A soft lithium pouch cell, 25 x 43 x 8.5 mm, slides from the rear into a toy drone's battery bay. The flight board lies right above, and its solder points must never touch the pouch. Design what separates them; 100,000 a year.

x is from the centreline, y forward from the craft's centre, z from the top of the bay's walls. The bay is 31.8 mm wide inside, with 0.9 mm walls; its front wall ends at y 15.1. Four 3.6 mm posts at (±19.5, ±8.5) end at z 0 and take the board's 1.7 mm screws. The board's underside is at z 1.4. Two 1.3 mm leads rise to the board near x −13.2, y −24. The door's inner face is at y −33.1, and it swings outward.

Only 1.4 mm separates the bay's walls from the board, so this is a flat plate, 1.05 mm thick, which leaves 0.35 mm under the board. ABS insulates and moulds well at that thickness.

The plate is 33.6 mm wide, so it rests on both side walls, and it runs from y −30.8 to the front wall. That clears the closed door by 2.3 mm. Four ears reach out to the posts. Each carries a 4 mm boss, 1.4 mm high with a 2.1 mm hole, so the board's own screws clamp board and roof together and no extra screw is needed. The bosses also set the board's height.

A notch in the left edge, 5.8 mm deep and 8 mm long, lets the two leads up. It is open at the side, so they can be laid in. The lower rear edge has a 0.3 mm chamfer, so the cell doesn't catch as it slides in.

CAD program (CadQuery, mm):

```python
"""Bay roof. Lies on the bay's walls, between cell and board; the board's screws pass through its bosses"""

import math
import cadquery as cq

WALL = 0.9
CLEAR_D = 2.1
BOSS_D = 3.6
LEAD_IN = 0.3
BAY_W = 31.8
BAY_H = 9.7
BAY_BOTTOM = 17
BAY_FLOOR = BAY_BOTTOM + WALL
BAY_TOP = BAY_FLOOR + BAY_H
DOOR_Y = -34
DOOR_T = 1.8
CELL_L = 43
PULL_T = 0.3
CELL_REAR = DOOR_Y + DOOR_T / 2 + 2 * PULL_T
FOAM_T = 5
FOAM_SQUEEZE = 1.3
BAY_FRONT = CELL_REAR + CELL_L + FOAM_T - FOAM_SQUEEZE
ROOF_T, ROOF_REAR, ROOF_SLOT_Y, ROOF_SLOT_W, ROOF_SLOT_L = 1.05, DOOR_Y + 3.2, -24, 4.4, 8
PLUG_X = -13.2
BOARD_Z = 29
BOARD_HOLES = [(x, y) for x in (-19.5, 19.5) for y in (-8.5, 8.5)]

plate = (
    cq.Workplane("XY")
    .center(0, (ROOF_REAR + BAY_FRONT + WALL) / 2)
    .rect(BAY_W + 2 * WALL, BAY_FRONT + WALL - ROOF_REAR)
    .extrude(ROOF_T)
)
ears = (
    cq.Workplane("XY")
    .pushPoints([(x - math.copysign(BOSS_D / 2, x), y) for x, y in BOARD_HOLES])
    .slot2D(2 * BOSS_D + 1, BOSS_D + 1)
    .extrude(ROOF_T)
)
plug_slot = (
    cq.Workplane("XY")
    .center(PLUG_X - ROOF_SLOT_W / 2, ROOF_SLOT_Y)
    .rect(2 * ROOF_SLOT_W, ROOF_SLOT_L)
    .extrude(ROOF_T)
    .edges("|Z")
    .fillet(1)
)
bosses = cq.Workplane("XY").pushPoints(BOARD_HOLES).circle((BOSS_D + 0.4) / 2).extrude(BOARD_Z - BAY_TOP)
holes = cq.Workplane("XY").pushPoints(BOARD_HOLES).circle(CLEAR_D / 2).extrude(BOARD_Z - BAY_TOP)

roof = plate.union(ears).cut(plug_slot)
roof = roof.faces("<Y").edges("<Z").chamfer(LEAD_IN)
roof = roof.union(bosses).cut(holes)

result = roof
```
